- Closes the right knee drive's cover on the side toward the child's leg, and holds two cables where they leave it.
- Datum: the knee axis and the drive's output face; x up the thigh, y rearward, z away from the leg.
- Drive barrel: 80 mm across, passes through.
- Carrier plate: its inner face is at z = 36. Four M3 screws at (−30, ±36) and (86, ±33) go through pan and carrier into the cover.
- Cover rim: x −61 to 97, 122 mm wide round the drive, 94 mm at the upper end.
- Thigh slide: 44 mm wide, z 18 to 36, from x = 49 upward; screw heads 2.8 mm high stand on its inner face.
- Cables: 7 mm, with grommets 10 mm across and 10 mm long that have a 13 mm collar, 2 mm wide. Centres at (71, 48, 58) and (8, 59, 50), leaving rearward, tilted 25° toward the leg and 30° away from it. A finished harness must lift out.
- 50 a year.

Only knocks and cable pull load this piece, but it combines a thin plate, a deep hood and two angled cable seats. Printing it in PA12 makes all of that in one piece with no tool, which suits 50 a year.

The plate is 3.5 mm thick and lies against the carrier. Its 81.2 mm hole leaves 0.6 mm round the barrel.

A hood covers the slide's end. Inside, it is 46 mm wide, 1 mm clear on each side, and its floor at z = 14 stays about 1.2 mm below the screw heads. It is open at the upper end, where the slide leaves.

Each cable has an upright lug, 10 mm thick, with a seat open toward the cover. The 10 mm grommet snaps through a 9.2 mm mouth, and its collar drops into a groove that takes the pull. With the cover off, the harness lifts out with its plugs on.

That pull sets the plate's thickness. A 50 N tug on the cable at x = 71, about 24 mm above the middle of the plate, bends it along the lug's 19 mm foot with 1180 N mm: 1180 / (19 × 3.5² / 6) = 30 MPa, and PA12 breaks at about 48. A plate of 1.6 mm, which is enough for the hood's floor, would bend at about 140 MPa and break. The added thickness lies toward the leg, and M3 screws 16 mm long still reach 4.5 mm into the cover.

The model, in CadQuery:

```python
"""Knee pan right."""

import math
import cadquery as cq

CUT_PLAY = 0.6
BARREL_D = 80
CARRIER_Z = (36, 44)
BRAKE_LIFT = 8


def both(points):
    """Each point and its twin across the x axis."""
    return [(x, k * y) for x, y in points for k in ((1, -1) if y else (1,))]


BUS_PLUG_X = 71
SHORT_COVER_BOLTS = both([(-30, 36), (86, 33)])
SLIDE_W = 44
SLIDE_T = 18
PAN_T, HOOD_T = 3.5, 1.6  # the plate takes the cables' pull from the lugs; the hood's floor bears nothing
GROMMET_Z = 50
KNEE_COVER = [(-61, 25, 59), (-25, 61, 59), (16, 61, 55), (52, 47, 70), (97, 47, 12)]


class Exit:
    def __init__(self, x, y, heading, splay, d, z=GROMMET_Z):
        self.x, self.y, self.heading, self.splay, self.d, self.z = x, y, heading, splay, d, z


BUS_D = 7
BARB = 0.4
GROMMET_WALL = 1.5
GROMMET_L = 10
KNEE_EXITS = {"in": Exit(BUS_PLUG_X, 48, 90, -25, BUS_D, GROMMET_Z + BRAKE_LIFT), "out": Exit(8, 59, 90, 30, BUS_D)}
CLEAR = {2: 2.4, 3: 3.4, 4: 4.5, 5: 5.5, 6: 6.6}


def outline(corners):
    """A closed outline through corners (x, y, radius)."""
    sketch = cq.Sketch().polygon([c[:2] for c in corners + corners[:1]])
    for x, y, r in corners:
        sketch = sketch.reset().vertices(cq.selectors.NearestToPointSelector((x, y, 0))).fillet(r)
    return sketch.reset()


def about_x(half):
    return [(x, -y, r) for x, y, r in half] + half[::-1]


def exit_place(e):
    """A cable exit: z points out along the cable."""
    turn = cq.Location((0, 0, 0), (0, 0, 1), e.heading)
    tilt = cq.Location((0, 0, 0), (0, 1, 0), 90 - e.splay)
    return cq.Location((e.x, e.y, e.z)) * turn * tilt


def grommet_seat(part, place, d):
    """Open toward the cover, so that a finished harness drops in; the groove takes the pull on the grommet's collar."""
    body, collar = d / 2 + GROMMET_WALL, d / 2 + 2 * GROMMET_WALL
    for radius, mouth, half in ((body, body - BARB, GROMMET_L), (collar, collar, 1)):
        neck = -math.sqrt(radius**2 - mouth**2)
        keyhole = (
            cq.Workplane("XY")
            .moveTo(-2 * collar, -mouth)
            .lineTo(neck, -mouth)
            .threePointArc((radius, 0), (neck, mouth))
            .lineTo(-2 * collar, mouth)
            .close()
            .extrude(half, both=True)
        )
        part = part.cut(cq.Workplane(obj=keyhole.val().moved(place)))
    return part


def exit_lug(e, foot=CARRIER_Z[0] - PAN_T):
    half, top = e.d / 2 + 6, e.z + e.d / 2 + 2 * GROMMET_WALL + 0.5
    return (
        cq.Workplane("XY")
        .box(GROMMET_L, 2 * half, top - foot, centered=(True, True, False))
        .edges("|X and >Z")
        .fillet(1.5)
        .rotate((0, 0, 0), (0, 0, 1), e.heading)
        .translate((e.x, e.y, foot))
    )


def leg_pan(corners, bolts, exits, end):
    """Closes a cover on the wearer's side, hoods the slide's end and carries the cable exits."""
    top, half, floor = CARRIER_Z[0], SLIDE_W / 2 + 1, CARRIER_Z[0] - SLIDE_T - 4
    plate = cq.Workplane("XY", origin=(0, 0, top - PAN_T)).placeSketch(outline(corners)).extrude(PAN_T)
    hood = (
        cq.Workplane("YZ", origin=(20, 0, 0))
        .polyline([
            (-half - HOOD_T, floor - HOOD_T),
            (half + HOOD_T, floor - HOOD_T),
            (half + 6, top - PAN_T),
            (-half - 6, top - PAN_T),
        ])
        .close()
        .extrude(end - 20)
    )
    slide = cq.Workplane("XY", origin=(0, -half, floor)).box(end + 5, 2 * half, top - floor, centered=False)
    barrel = cq.Workplane("XY").circle(BARREL_D / 2 + CUT_PLAY).extrude(top)
    screws = cq.Workplane("XY").pushPoints(bolts).circle(CLEAR[3] / 2).extrude(top)
    part = plate.union(hood).cut(slide).cut(barrel).cut(screws)
    for e in exits.values():
        part = grommet_seat(part.union(exit_lug(e)), exit_place(e), e.d)
    return part


result = leg_pan(about_x(KNEE_COVER), SHORT_COVER_BOLTS, KNEE_EXITS, KNEE_COVER[-1][0])
```
